Feed two facing breakers from a busbar that stands to one side of them, across a bar of another phase. Heights are from the bars' front faces, x from the middle bar's centre line.

- The feeding bar is centred at x 45, 25 mm wide, with an M5 thread in its middle.
- The middle bar reaches to x ±12.5 and lies under 2 mm of insulation.
- The breaker terminals sit at a height of 12 mm and are held by M5 screws at x ±8, which reach 7 mm down.
- The insulation has a window from x 30.5 to 54.5, 13.3 mm wide, and a saddle at x 0 that props the part at a height of 9 mm.
- Up to 120 A leaves the bar, of which 70 A goes to the far breaker.
- A driver's torque must not turn the part.
- Dry air; 42,000 a year.

One bent strip does the job: flat on the feeding bar, up a 60° slope, then level over the middle bar at 12 mm. It runs from x 53 to x -15.

At 42,000 a year it is stamped from copper strip of its own width, 12.5 x 3 mm, so only the ends are sheared. The slope carries 120/37.5 = 3.2 A/mm². Beside the near screw 28.5 mm² remain, including the collar, and carry the far breaker's 70 A at 2.5 A/mm².

Three millimetres would give an M5 screw fewer than four threads. The two holes at x ±8 are therefore extruded downward to 5 mm, for six threads. The collars end 7 mm above the bar, 5 mm clear of the insulation.

At x 45 a plain 5.5 mm hole takes the screw into the bar. The 12.5 mm width fits the 13.3 mm window and the saddle with 0.8 mm of play, so they keep the strip from turning.

CAD program (build123d, mm):

```python
"""Outer connector. Brings phase A or C over the middle bar to a row's two line screws."""

from math import atan2, copysign, cos, degrees, dist, radians, sin, tan
from build123d import *

LEFT, RIGHT = SIDES = (-1, 1)
M2 = 2
M4 = 4
M5 = 5
M5_HOLE = 5.5
COLLAR_THREAD_L = {M2: 1.4, M4: 2.5, M5: 5}
BAR_PITCH = 45
CONNECTOR_W, CONNECTOR_T, CONNECTOR_H = 12.5, 3, 12
LINE_SCREW_X = 8
CONNECTOR_HEEL_X, CONNECTOR_KNEE_X, CONNECTOR_TOE_X = 53, 34, -15
OFFSET_SLOPE = 60
BELOW = (Align.CENTER, Align.CENTER, Align.MAX)


def polar(radius, angle, about=(0, 0)):
    return about[0] + radius * cos(radians(angle)), about[1] + radius * sin(radians(angle))


def bearing(a, b):
    return degrees(atan2(b[1] - a[1], b[0] - a[0]))


def folds(corners, t, r):
    """A strip's path along the corners of its middle line: start, heading, and moves, each a flat's length or a bend's (angle, inner radius)."""
    headings = [bearing(a, b) for a, b in zip(corners, corners[1:])]
    angles = [(b - a + 180) % 360 - 180 for a, b in zip(headings, headings[1:])]
    setbacks = [0, *((r + t / 2) * tan(radians(abs(angle) / 2)) for angle in angles), 0]
    moves = []
    for k, (a, b) in enumerate(zip(corners, corners[1:])):
        moves += [dist(a, b) - setbacks[k] - setbacks[k + 1], *((angle, r) for angle in angles[k:k + 1])]
    return corners[0], headings[0], moves


def strip(path, t):
    """The section of sheet t thick that is bent along a path."""
    at, heading, moves = path

    def edges(point, way):
        return [polar(t / 2, way + 90 * side, point) for side in SIDES]

    with BuildSketch() as section:
        with BuildLine():
            Line(*edges(at, heading))
            for move in moves:
                if isinstance(move, tuple):
                    angle, radius, inward = move[0], move[1] + t / 2, copysign(90, move[0])
                    centre = polar(radius, heading + inward, at)
                    ways = [heading, heading + angle / 2, heading + angle]
                    for points in zip(*(edges(polar(radius, way - inward, centre), way) for way in ways)):
                        ThreePointArc(*points)
                    at, heading = polar(radius, ways[2] - inward, centre), ways[2]
                else:
                    end = polar(move, heading, at)
                    for points in zip(edges(at, heading), edges(end, heading)):
                        Line(*points)
                    at = end
            Line(*edges(at, heading))
        make_face()
    face = section.face()
    return face if face.normal_at().Z > 0 else -face


def collar(t, d):
    """A tapped hole whose rim is extruded down from sheet t thick, to lengthen the thread."""
    Cylinder((d + t) / 2, COLLAR_THREAD_L[d], align=BELOW)
    Hole(d / 2, COLLAR_THREAD_L[d])


def outer_connector_path():
    low, high = CONNECTOR_T / 2, CONNECTOR_H - CONNECTOR_T / 2
    run = (high - low) / tan(radians(OFFSET_SLOPE))
    return folds([(CONNECTOR_HEEL_X, low), (CONNECTOR_KNEE_X, low), (CONNECTOR_KNEE_X - run, high), (CONNECTOR_TOE_X, high)], CONNECTOR_T, CONNECTOR_T)


with BuildPart() as connector:
    with BuildSketch(Plane.XZ):
        add(strip(outer_connector_path(), CONNECTOR_T))
    extrude(amount=CONNECTOR_W / 2, both=True)
    with Locations((BAR_PITCH, 0)):
        Hole(M5_HOLE / 2)
    with Locations((0, 0, CONNECTOR_H)), GridLocations(2 * LINE_SCREW_X, 0, 2, 1):
        collar(CONNECTOR_T, M5)

result = connector.part
```
